This shield closes the drive end of a servo motor, carries its main bearing and bolts the whole 7.5 kg motor to a gearbox. We need 20,000 a year. Heights are from the mounting face, positive toward the gearbox.
- Gearbox: flange 130 mm square, pilot 110 h7 and 6 high, four M8 screws on a 145 circle. Nothing else may stand above the mounting face outside the pilot.
- Housing: joint face at -18.5, bore 119 mm, sealed by an O-ring of 1.5 mm cord. Four M6 x 25 cap screws on a 137 circle, 11° past the M8 screws, go in from the front.
- Bearing 62 x 16 mm, front face at -3, clamped from behind by a 2 mm plate with three M5 x 12 screws on a 78 circle.
- Shaft seal 45 x 6 mm, flush with the pilot's end.
- Loads: 728 N across the bearing, 98 N along it, 21.5 N m about the axis.
- Hosed down, with oil at the front.

At this volume the shield is die-cast in A380, and its seats and joint faces are turned. Pilot, bearing seat and spigot have to share one axis.

The flange is 11.5 mm thick. Round the bearing boss the casting is cored out from behind to walls of about 4 mm, with six ribs from the bearing boss to the outer wall; a solid block would draw porosity into the seats. The front inside the pilot is dished to follow the cored room.

The bearing seat is 61.98 mm, a press fit. Its boss ends 0.15 mm short of the bearing's back, so the plate clamps the ring and not the boss. The M6 heads sink 7 mm, which leaves a 6 mm head 1 mm below the mounting face. The M8 holes are cored to size with 1.2° of draft, 9 mm at the back.

The three M5 holes run right through, so their screws need sealant.

The part in CadQuery (millimetres):

```python
"""Front shield."""

import math
import cadquery as cq

FRAME = 130
FLANGE_T = 11.5
FLANGE_R, FLANGE_EDGE = 13, 0.5
PILOT_D = 110  # h7
PILOT_H = 6
MOUNT_PCD = 145  # four M8 bolts
MOUNT_D, MOUNT_DRAFT = 9, 1.2
DRAFT = 1
CORE_DRAFT = 2
CAST_R = 0.6  # in the corners of die castings
STOCK = 0.5  # on die-cast faces that are machined
LEAD_IN = 0.5
EDGE_BREAK = 0.4  # at the mouths of the holes in the mounting face
PITCH = {3: 0.5, 4: 0.7, 5: 0.8, 6: 1}
CLEARANCE = {3: 3.4, 4: 4.5, 5: 5.5, 6: 6.6}
HOUSING_Z = -18.5
LOBE = 44.5  # half width of each side, between the corner reliefs
LOBE_R = 4
RELIEF_FLAT = 4
TIE_PCD, TIE_ANGLE = 137, 56
TIE_SINK_D, TIE_SINK = 11, 7
FRONT_SEAT_D = 119
SPIGOT_L, SPIGOT_PLAY = 5, 0.04
ORING_GROOVE = (2, 1.2)  # width, depth
FACE_RINGS = ((28, 6), (32.5, 4.5), (44, 3), (50, 4.5))  # outer radius and height of each ring inside the pilot's rim
RING_FLANK = 0.4
SEAL_OD = 45
SEAL_W = 6
SEAL_LIP_D = 41
FRONT_BEARING = (30, 62, 16)  # 6206 with clearance C3, as both its rings are pressed
FRONT_BEARING_Z = -3
RETAINER_NIP = 0.15  # the bearing stands proud of its boss, so that the plate clamps it
FRONT_BOSS_Z = FRONT_BEARING_Z - FRONT_BEARING[2] + RETAINER_NIP
RETAINER_PCD = 78
RETAINER_THREAD = (5, 12.5)
SHIELD_WALL = 4
RIB_T = 2.5
RIB_DEPTH = 15
POCKET_START = 22  # from the middle of a side
CORE_SLOT, CORE_SLOT_DEPTH, CORE_SLOT_R, CORE_SLOT_ANGLES = (10, 3.8), 13, 62, (-14, 14, 48)


def polar(radius, angle):
    return radius * math.cos(math.radians(angle)), radius * math.sin(math.radians(angle))


def circle_of(diameter, count, first):
    return [polar(diameter / 2, first + 360 * k / count) for k in range(count)]


def turned_by(point, angle):
    c, s = polar(1, angle)
    return point[0] * c - point[1] * s, point[0] * s + point[1] * c, *point[2:]


def lean(height, angle=DRAFT):
    return height * math.tan(math.radians(angle))


MOUNT_HOLES = circle_of(MOUNT_PCD, 4, 45)
TIE_HOLES = circle_of(TIE_PCD, 4, TIE_ANGLE)
MOUNT_MOUTH_D = MOUNT_D + 2 * (lean(FLANGE_T, MOUNT_DRAFT) + EDGE_BREAK)
TIE_MOUTH_D = TIE_SINK_D + 2 * EDGE_BREAK
RETAINER_HOLES = circle_of(RETAINER_PCD, 3, 90)


def outline(points):
    """A sketch from corners (x, y) or (x, y, radius)."""
    flat = cq.Sketch().polygon([p[:2] for p in (*points, points[0])])
    for x, y, radius in [p for p in points if len(p) > 2]:
        flat = flat.vertices(cq.selectors.NearestToPointSelector((x, y, 0))).fillet(radius).reset()
    return flat


def profile(points):
    """A half section from corners (r, z) or (r, z, radius), to revolve about Z."""
    return cq.Workplane("XZ").placeSketch(outline(points))


def frame_corners(inset=0):
    """The square outline with relieved corners that housing and shields share."""
    half, lobe = FRAME / 2 - inset, LOBE - inset
    flat = LOBE + RELIEF_FLAT - inset * (math.sqrt(2) - 1)
    inner_r, outer_r = LOBE_R + inset, LOBE_R - inset
    row = [(flat, -lobe, inner_r), (half, -lobe, outer_r), (half, lobe, outer_r), (flat, lobe, inner_r)]
    return [turned_by(p, 90 * side) for side in range(4) for p in row]


def spigot(seat_d, face, way):
    """A shield's spigot with its O-ring groove, from its tip to the joint face, as (r, z)."""
    r, (wide, deep) = (seat_d - SPIGOT_PLAY) / 2, ORING_GROOVE
    near, far = face + way * (SPIGOT_L - wide) / 2, face + way * (SPIGOT_L + wide) / 2
    tip = face + way * SPIGOT_L
    return [(r - LEAD_IN, tip), (r, tip - way * LEAD_IN), (r, far), (seat_d / 2 - deep, far), (seat_d / 2 - deep, near), (r, near), (r, face)]


def core(mouth, depth, draft):
    """The room of pockets, with draft and a rounded floor."""
    return mouth.extrude(depth, taper=draft).faces(">Z").edges().fillet(CAST_R)


def lobe_pockets(seat_d):
    """Cored pockets between a shield's spigot and its sides, which keep the walls even."""
    edge, inner = FRAME / 2 - SHIELD_WALL + 0.2, seat_d / 2 + 0.8
    pockets = []
    for side, end in ((1, LOBE - 2), (-1, polar(TIE_PCD / 2, TIE_ANGLE)[0] - TIE_SINK_D / 2 - 1.5)):
        touch = (POCKET_START + end) / 2  # the inner wall is a tangent to the spigot's root
        start_x, end_x = ((inner**2 - y * touch) / math.sqrt(inner**2 - touch**2) for y in (POCKET_START, end))
        pockets.append([(edge, side * POCKET_START, 1.2), (edge, side * end, 2), (end_x, side * end, 1.5), (start_x, side * POCKET_START, 1.2)][::side])
    return [outline([turned_by(p, 90 * k) for p in pocket]) for k in range(4) for pocket in pockets]


def front_cavity():
    """The room that is cored out of the front shield from behind, round the bearing boss."""
    tip, boss_end = HOUSING_Z - SPIGOT_L, FRONT_BOSS_Z - STOCK
    boss_r, floor = FRONT_BEARING[1] / 2 + SHIELD_WALL, FACE_RINGS[2][1] - SHIELD_WALL
    rim, room = PILOT_D / 2 + STOCK, FRONT_SEAT_D / 2 - 3
    cavity = profile([(0, tip), (room, tip), (room - 0.7, -SHIELD_WALL, 1.5), (rim - 4, -SHIELD_WALL, 1.5), (rim - 5, floor + 2, 1.5), (46, floor + 2, 1.5), (44, floor, 1.5), (boss_r + 0.7, floor, 1.5), (boss_r, boss_end), (0, boss_end)]).revolve()
    cavity = cavity.rotate((0, 0, 0), (0, 0, 1), 30)  # its seam lies between two ribs

    # posts for the retainer's screws, with their seams inside the boss
    post = cq.Solid.makeCone(4.4, 5, floor + 2 - boss_end).rotate(cq.Vector(0, 0, 0), cq.Vector(0, 0, 1), 180)
    posts = (
        cq.Workplane("XY", origin=(0, 0, boss_end))
        .polarArray(RETAINER_PCD / 2, 90, 360, 3)
        .eachpoint(lambda loc: post.moved(loc), True)
    )

    def at_post(edge):
        c = edge.Center()
        return c.z > boss_end + 1 and any(math.dist((c.x, c.y), spot) < 6 for spot in RETAINER_HOLES)

    cavity = cavity.cut(posts).edges().filter(at_post).fillet(CAST_R)

    # ribs from the boss to the wall
    rib_top = floor + 2.5
    ribs = (
        cq.Workplane("XY", origin=(0, 0, rib_top))
        .polarArray((boss_r + room) / 2, 0, 360, 6)
        .rect(room - boss_r + 2, RIB_T + 0.6)
        .extrude(-RIB_DEPTH, taper=CORE_DRAFT)
    )

    def at_rib_root(edge):
        c = edge.Center()
        off_rib = math.remainder(math.degrees(math.atan2(c.y, c.x)), 60)
        # the long free edges of the ribs stay sharp
        return c.z > rib_top - RIB_DEPTH - 0.1 and abs(off_rib) < 3 and edge.Length() < RIB_DEPTH

    return cavity.cut(ribs).edges().filter(at_rib_root).fillet(CAST_R)


def front_casting():
    """The front shield as it leaves the die, which parts behind the flange."""
    joint, tip = HOUSING_Z - STOCK, HOUSING_Z - SPIGOT_L
    rim = PILOT_D / 2 + STOCK
    heights = [z for _, z in FACE_RINGS] + [PILOT_H]
    rings = [p for (r, z), after in zip(FACE_RINGS, heights[1:]) for p in ((r - RING_FLANK, z, 0.8), (r + RING_FLANK, after, 0.8))]

    flange = (
        cq.Workplane("XY", origin=(0, 0, -FLANGE_T))
        .placeSketch(cq.Sketch().rect(FRAME, FRAME).vertices().fillet(FLANGE_R))
        .extrude(FLANGE_T + STOCK, taper=DRAFT)
        .faces(">Z")
        .edges()
        .chamfer(STOCK + FLANGE_EDGE)
    )
    depth = -FLANGE_T - joint
    frame = (
        cq.Workplane("XY", origin=(0, 0, -FLANGE_T))
        .placeSketch(
            outline(frame_corners()),
            outline(frame_corners(lean(depth))).moved(cq.Location(cq.Vector(0, 0, -depth))),
        )
        .loft(ruled=True)
    )
    casting = (
        flange.union(frame)
        .union(profile([(0, 0), (0, PILOT_H), *rings, (rim, PILOT_H), (rim + 0.2, 0)]).revolve())
        .union(profile([(0, joint), (FRONT_SEAT_D / 2 + STOCK + 0.2, joint), (FRONT_SEAT_D / 2 + STOCK, tip), (0, tip)]).revolve())
        .cut(front_cavity())
    )

    # cored to size, so 0.5 wider at the face
    mount = cq.Solid.makeCone(MOUNT_D / 2, MOUNT_D / 2 + lean(FLANGE_T + STOCK, MOUNT_DRAFT), FLANGE_T + STOCK)
    casting = casting.cut(
        cq.Workplane("XY", origin=(0, 0, -FLANGE_T))
        .pushPoints(MOUNT_HOLES)
        .eachpoint(lambda loc: mount.moved(loc), True)
    )

    behind = cq.Workplane("XY", origin=(0, 0, joint))
    casting = casting.cut(core(behind.placeSketch(*lobe_pockets(FRONT_SEAT_D)), 1 - SHIELD_WALL - joint, CORE_DRAFT))
    # cored slots that carry the pockets on toward the flats and corners
    for angle in CORE_SLOT_ANGLES:
        slots = behind.polarArray(CORE_SLOT_R, angle, 360, 4).slot2D(*CORE_SLOT, 90)
        casting = casting.cut(core(slots, CORE_SLOT_DEPTH, CORE_DRAFT))
    return casting


def front_face():
    """Pilot and mounting face, from the pilot's rim outward, as (r, z)."""
    return [(PILOT_D / 2 - LEAD_IN, PILOT_H), (PILOT_D / 2, PILOT_H - LEAD_IN), (PILOT_D / 2, 0)]


def front_bearing_seat():
    end, seat = FRONT_BOSS_Z, FRONT_BEARING[1] / 2 - 0.01  # N7
    return [(seat + LEAD_IN, end), (seat, end + LEAD_IN), (seat, FRONT_BEARING_Z), (seat - 3.5, FRONT_BEARING_Z), (seat - 4.5, FRONT_BEARING_Z + 1), (SEAL_LIP_D / 2, FRONT_BEARING_Z + 1)]


def seal_seat():
    return [(SEAL_OD / 2 + 0.3, PILOT_H), (SEAL_OD / 2, PILOT_H - 0.8), (SEAL_OD / 2, PILOT_H - SEAL_W), (SEAL_LIP_D / 2, PILOT_H - SEAL_W)]


boss_end, tip = FRONT_BOSS_Z, HOUSING_Z - SPIGOT_L
shield = (
    cq.Workplane("XY", obj=front_casting().val())
    .cut(profile([*front_face(), (FRAME, 0), (FRAME, PILOT_H)]).revolve())
    .cut(profile([(0, tip - 1), (0, boss_end), (50, boss_end), (50, tip), *spigot(FRONT_SEAT_D, HOUSING_Z, -1), (FRAME, HOUSING_Z), (FRAME, tip - 1)]).revolve())
    .cut(profile([(0, boss_end), *front_bearing_seat(), *seal_seat()[::-1], (0, PILOT_H)]).revolve())
    .pushPoints(TIE_HOLES)
    .cboreHole(CLEARANCE[6], TIE_SINK_D, TIE_SINK)
    .pushPoints(TIE_HOLES)
    .cskHole(CLEARANCE[6], TIE_MOUTH_D, 90, TIE_SINK)
    .pushPoints(MOUNT_HOLES)
    .cskHole(CLEARANCE[6], MOUNT_MOUTH_D, 90, TIE_SINK)
)

# tapped holes for the retainer, drilled through to the front
size, threaded = RETAINER_THREAD
retainer = cq.Workplane("XY", origin=(0, 0, boss_end)).pushPoints(RETAINER_HOLES)
shield = shield.cut(retainer.circle((size - PITCH[size]) / 2).extrude(PILOT_H - boss_end))
shield = shield.cut(retainer.circle(size / 2).extrude(threaded))

result = shield
```
